- This is the moving plate of a spring-applied brake in a servo motor. Springs push it forward on a friction disc; an electromagnet pulls it back 0.2 mm.
- Datum: the magnet's pole face, on the motor's axis.
- Poles: inner 22 to 38 mm in diameter, outer 56 to 71. With a hot coil the inner one carries 0.9 T.
- Six springs press on a 63 mm circle, 205 N in all, 20 degrees to each side of three fixed spacers.
- The spacers are 5.5 mm thick and stand on that circle at 30, 150 and 270 degrees. They must stop the plate from turning, with no more than 0.2 degree of rock each way.
- The disc rubs between 44 and 56 mm and starts 4.0 mm ahead of the pole face.
- The shaft, 20 mm thick, turns inside the plate. The disc's hub, 25 mm across flats, ends 4.6 mm ahead of the pole face.
- Braking torque on this plate: 2.05 N m.
- Three 1.6 mm leads pass over it, 31 mm above the axis, up to 5 mm to each side.
- The housing's bore is 73 mm. Up to 120 °C. 30,000 a year.

The plate is part of the magnet's circuit, so it is low-carbon steel, DC01. With the disc 4.0 mm from the pole face and 0.2 of travel, it must be 3.8 thick. That is enough for the flux: the inner pole's 754 mm² at 0.9 T passes through a ring of π × 38 × 3.8 = 454 mm², at 1.5 T.

It covers both poles, with a 22 mm bore and a 71 mm rim, which clear the shaft and the housing by 1 mm each. Three open notches, 5.7 wide, slide on the spacers. Their 0.1 a side at 31.5 mm is 0.18 degree of rock, and each takes about 22 N. They end at a radius of 28.65 mm, just outside the rubbing face.

A notch 21 wide, from 29 mm above the axis, lets the leads pass.

The outline is blanked in one compound die. Thickness affects the air gap, so both faces are ground, and the plate is then zinc plated.

CAD program (FreeCAD, mm):

```python
"""Brake armature. Three notches slide on the spacers and take the braking torque.

z = 0 is its face on the disc, 4.0 ahead of the magnet's pole face while the brake holds; z runs toward the magnet, with y up.
"""

import FreeCAD as App
import Part
from FreeCAD import Vector

BRAKE_D = 71
BODY_BORE = 22  # the armature's too, so that it covers the whole inner pole
ARMATURE_T = 3.8
BRAKE_CIRCLE = 63
SPACER_TURN = 30
SPACER_D = 5.5
SPACER_PLAY = 0.2
WAY_W = 21  # the cable way along the top of the brake
WAY_Y = 29


def cable_way():
    way = Part.makeBox(WAY_W, 12, ARMATURE_T, Vector(-WAY_W / 2, WAY_Y, 0))
    upright = [e for e in way.Edges if e.BoundBox.ZLength > ARMATURE_T / 2]
    return way.makeFillet(1.5, upright)


def brake_plate(bore):
    plate = Part.makeCylinder(BRAKE_D / 2, ARMATURE_T)
    plate = plate.cut(Part.makeCylinder(bore / 2, ARMATURE_T))
    return plate.cut(cable_way())


def notch(angle):
    r = (SPACER_D + SPACER_PLAY) / 2
    x1 = BRAKE_CIRCLE / 2
    x2 = x1 + 8
    slot = Part.Wire([
        Part.Arc(Vector(x1, r, 0), Vector(x1 - r, 0, 0), Vector(x1, -r, 0)).toShape(),
        Part.LineSegment(Vector(x1, -r, 0), Vector(x2, -r, 0)).toShape(),
        Part.Arc(Vector(x2, -r, 0), Vector(x2 + r, 0, 0), Vector(x2, r, 0)).toShape(),
        Part.LineSegment(Vector(x2, r, 0), Vector(x1, r, 0)).toShape(),
    ])
    solid = Part.Face(slot).extrude(Vector(0, 0, ARMATURE_T))
    solid.rotate(Vector(0, 0, 0), Vector(0, 0, 1), angle)
    return solid


armature = brake_plate(BODY_BORE)
for i in range(3):
    armature = armature.cut(notch(SPACER_TURN + i * 120))

result = armature.removeSplitter()
Part.show(result)
```
